Between the motor and the reducer of a robot's last joint lies this plate, which also closes the reducer's lifelong grease filling. It sits in a 93 mm bore against a shoulder with four M5 threads on an 80 mm circle, at 0 degrees. From behind comes a motor with a 50 mm pilot and four M5 screws on 70 mm, at 45 degrees. In front, a reducer case 93 mm across lies flat on it, held by eight M4 screws on 82 mm, the first at 22.5 degrees. The joint's peak torque is 96 N m. 400 plates are needed a year.

Three screw patterns share one disc, and both faces must hold grease. The disc is turned from 6061, 12 mm thick, with its rim and its 50 mm bore cut in one chucking so that the motor runs true to the reducer.

The screws into the shoulder sink 5.5 mm, so the reducer's case lies flat over them. At about 6.5 kN each they hold 4 × 6.5 × 0.15 × 40 = 156 N m by friction, against a peak of 96.

The motor's and reducer's threads go right through, which is simple to tap but would leak. Each face therefore has a groove for a 1.5 mm O-ring, on 59.5 mm in front and 55.5 mm behind. Both lie inside all the screws.

The part in build123d (millimetres):

```python
"""J6 motor plate."""

import math
from typing import NamedTuple
from build123d import *

LEAD = 0.8  # lead-in chamfer of pilots and seats
FIT = 0.02  # a pilot is this much under its H7 bore, which is bored, or over 100 milled and gauged
PITCH = {3: 0.5, 4: 0.7, 5: 0.8, 6: 1, 8: 1.25, 10: 1.5, 12: 1.75, 14: 2, 16: 2, 20: 2.5}
CLEARANCE = {3: 3.4, 4: 4.5, 5: 5.5, 6: 6.6, 8: 9, 10: 11, 12: 13.5, 14: 15.5, 16: 17.5}
TAP_DRILL = {3: 2.5, 4: 3.3, 5: 4.2, 6: 5, 8: 6.8, 10: 8.5, 12: 10.2, 14: 12, 16: 14, 20: 17.5}
COUNTERBORE = {3: 6.5, 4: 8, 5: 9.5, 6: 11, 8: 15, 10: 18}
ACROSS = {"+X": (0, 1, 0), "-X": (0, -1, 0), "+Y": (1, 0, 0), "-Y": (1, 0, 0), "+Z": (1, 0, 0), "-Z": (1, 0, 0)}


class Groove(NamedTuple):
    """An O-ring's groove in a face, by its middle diameter."""
    at: Plane
    d: float
    width: float = 4
    depth: float = 2.3
    cord: float = 3


class Holes(NamedTuple):
    """kind: drill, ream, tap (blind) or tap through; sink: a counterbore's diameter and depth."""
    at: Plane
    points: list
    d: float
    depth: float
    kind: str = "drill"
    sink: tuple = ()
    blind: bool = False
    fine: float = 0  # the pitch of a fine thread


def facing(way, x=0, y=0, z=0):
    """The plane through a point that looks along one of the six axis directions."""
    normal = [(1 if way[0] == "+" else -1) * (way[1] == axis) for axis in "XYZ"]
    return Plane((x, y, z), x_dir=ACROSS[way], z_dir=normal)


def polar(radius, angle):
    return radius * math.cos(math.radians(angle)), radius * math.sin(math.radians(angle))


def bolt_circle(d, count, first=0):
    return [polar(d / 2, first + 360 * k / count) for k in range(count)]


def outline(points):
    """A polygon; a corner's third number is its radius."""
    with BuildSketch() as sketch:
        with BuildLine():
            Polyline([p[:2] for p in points], close=True)
        make_face()
        for u, v, *radius in points:
            if radius:
                fillet(sketch.vertices().sort_by_distance((u, v, 0))[0], radius[0])
    return sketch.sketch.face()


def spin(profile, at=Plane.XY, mode=Mode.ADD):
    """Revolves (radius, height) corners about a plane's normal."""
    revolve(at.location * (Plane.XZ * outline(profile)), Axis(at.origin, at.z_dir), mode=mode)


def tube(bore, d, start, end):
    return [(bore / 2, start), (d / 2, start), (d / 2, end), (bore / 2, end)]


def pocket_places(cut):
    return [Location((x, y), math.degrees(math.atan2(y, x)) if cut.radial else 0) for x, y in cut.points]


def pocket(cut):
    with BuildSketch() as sketch:
        with Locations(*pocket_places(cut)):
            if 2 * cut.radius < cut.height:
                RectangleRounded(cut.width, cut.height, cut.radius)
            else:
                SlotOverall(cut.width, cut.height)
    extrude(cut.at * sketch.sketch, cut.depth, dir=-cut.at.z_dir, mode=Mode.SUBTRACT)


def groove(cut):
    spin(tube(cut.d - cut.width, cut.d + cut.width, -cut.depth, 0), cut.at, Mode.SUBTRACT)


def drilled_depth(holes):
    return holes.depth + (3 * PITCH[holes.d] if holes.kind == "tap" else holes.kind == "ream" and holes.blind)


def drill_size(holes):
    if holes.kind.startswith("tap"):
        return holes.d - holes.fine if holes.fine else TAP_DRILL[holes.d]
    return holes.d - (0.2 if holes.d <= 13 else 0.5) * (holes.kind == "ream")


def drill(*patterns):
    for holes in patterns:
        r, pilot, deep = holes.d / 2, drill_size(holes) / 2, drilled_depth(holes)
        mouth = [(holes.sink[0] / 2, 0), (holes.sink[0] / 2, -holes.sink[1]), (r, -holes.sink[1])] if holes.sink else [(r, 0)]
        end = [(pilot, -holes.depth), (pilot, -deep)] if deep > holes.depth else []
        with BuildPart() as hole:
            spin([(0, 0), *mouth, (r, -holes.depth), *end, (0, -deep)])
        with Locations(holes.at), Locations(*holes.points):
            add(hole.part, mode=Mode.SUBTRACT)


def clearance(at, points, size, depth, sunk=0):
    return Holes(at, points, CLEARANCE[size], depth, sink=(COUNTERBORE[size], sunk) if sunk else ())


def tapped(at, points, size, depth, through=False):
    return Holes(at, points, size, depth, "tap through" if through else "tap")


J6_FLANGE_D = 93
J6_PLATE_HOLES = bolt_circle(80, 4)


class Servo(NamedTuple):
    name: str
    flange: float
    over_corners: float
    flange_t: float
    pilot: float
    bolts: float
    screw: int
    length: float
    shaft: float
    shaft_l: float
    shoulder: float  # where a hub comes to rest
    key: float
    grams: int
    plug: float  # diameter of its power plug

    @property
    def holes(self):
        return bolt_circle(self.bolts, 4, 45)

    @property
    def brake_z(self):
        return -round(0.62 * self.length)

    @property
    def encoder_z(self):
        return -round(0.83 * self.length)

    @property
    def sockets(self):
        """Power with brake, and encoder."""
        return [(side * round(0.85 * self.plug), 0) for side in (-1, 1)]


ORDERED_WITH = "220 V, with 24 V brake, 17-bit multi-turn encoder, shaft seal and PTC thermal protector"  # the motor runs in a closed casting
SERVO_400 = Servo(f"AC servo motor 60 flange 0.4 kW 1.27 Nm at 3000 rpm, 5000 at most, {ORDERED_WITH}", 60, 80, 7, 50, 70, 5, 120, 14, 30, 10, 5, 1600, 13)


class Reducer(NamedTuple):
    name: str
    flange_d: float
    flange_t: float
    pilot_d: float
    pilot_l: float
    front: float  # where the case ends
    output_d: float
    output_z: float
    case_holes: list
    case_screw: int
    output_holes: list
    output_screw: int
    ratio: float
    grams: tuple  # case, output, input

    @property
    def output_face(self):
        return facing("+Z", z=self.output_z)

    @property
    def seal_groove(self):
        """In the pilot of a cycloidal unit."""
        return -8, self.pilot_d - FIT


WAVE_J6 = Reducer("strain wave reducer size 20 80:1 with crossed roller bearing, 44 Nm", J6_FLANGE_D, 18, 68, 0, 36, 54, 40, bolt_circle(82, 8, 22.5), 4, bolt_circle(30, 6), 5, 80, (560, 290, 130))
RING_GROOVE_W = 2.65
RING_GROOVE_DEPTH = 1.55


def ring_groove(z, d):
    spin(tube(d - 2 * RING_GROOVE_DEPTH, d + 2, z - RING_GROOVE_W / 2, z + RING_GROOVE_W / 2), mode=Mode.SUBTRACT)


class Turned(NamedTuple):
    """Outside and bore as (radius, z) corners, both from the low end up."""
    outside: list
    bore: list
    seal_groove: tuple = ()  # for an O-ring: middle z, on the diameter that is there
    seam: tuple = ()  # a fine line, placed likewise
    waist: tuple = ()  # a wide groove for a set screw: middle z, diameter, width and depth


SEAM_W, SEAM_DEPTH = 0.8, 0.5


def turned_groove(z, d, width, depth):
    spin(tube(d - 2 * depth, d + 2, z - width / 2, z + width / 2), mode=Mode.SUBTRACT)


def turn(shape):
    spin([*shape.outside, *shape.bore[::-1]])
    if shape.seal_groove:
        ring_groove(*shape.seal_groove)
    if shape.seam:
        turned_groove(*shape.seam, SEAM_W, SEAM_DEPTH)
    if shape.waist:
        turned_groove(*shape.waist)


def make_turned(shape, *patterns, marks=(), grooves=()):
    with BuildPart() as part:
        turn(shape)
        for cut in marks:
            pocket(cut)
        for cut in grooves:
            groove(cut)
        drill(*patterns)
    return part.part


def barrel(d, low, high, edge=0.5):
    return [(d / 2 - edge, low), (d / 2, low + edge), (d / 2, high - edge), (d / 2 - edge, high)]


def hole(d, low, high, edge=0.5):
    return barrel(d, low, high, -edge)[:1] + [(d / 2, low + edge), (d / 2, high - edge), (d / 2 + edge, high)]


J6_PLATE_T = 12
J6_PLATE = Turned(barrel(J6_FLANGE_D - FIT, 0, J6_PLATE_T, LEAD), hole(SERVO_400.pilot, 0, J6_PLATE_T))
J6_PLATE_MOTOR_TAPS = tapped(facing("+Z", z=J6_PLATE_T), SERVO_400.holes, 5, J6_PLATE_T, through=True)
J6_PLATE_CASE_TAPS = tapped(J6_PLATE_MOTOR_TAPS.at, WAVE_J6.case_holes, 4, J6_PLATE_T, through=True)
J6_PLATE_SCREW_HOLES = clearance(J6_PLATE_MOTOR_TAPS.at, J6_PLATE_HOLES, 5, J6_PLATE_T, 5.5)
J6_PLATE_GROOVES = [Groove(at, d, 2.1, 1.15, 1.5) for at, d in ((J6_PLATE_MOTOR_TAPS.at, 59.5), (facing("-Z"), 55.5))]  # seal the reducer's case and the motor's face inside all screws

result = make_turned(J6_PLATE, J6_PLATE_MOTOR_TAPS, J6_PLATE_CASE_TAPS, J6_PLATE_SCREW_HOLES, grooves=J6_PLATE_GROOVES)
```
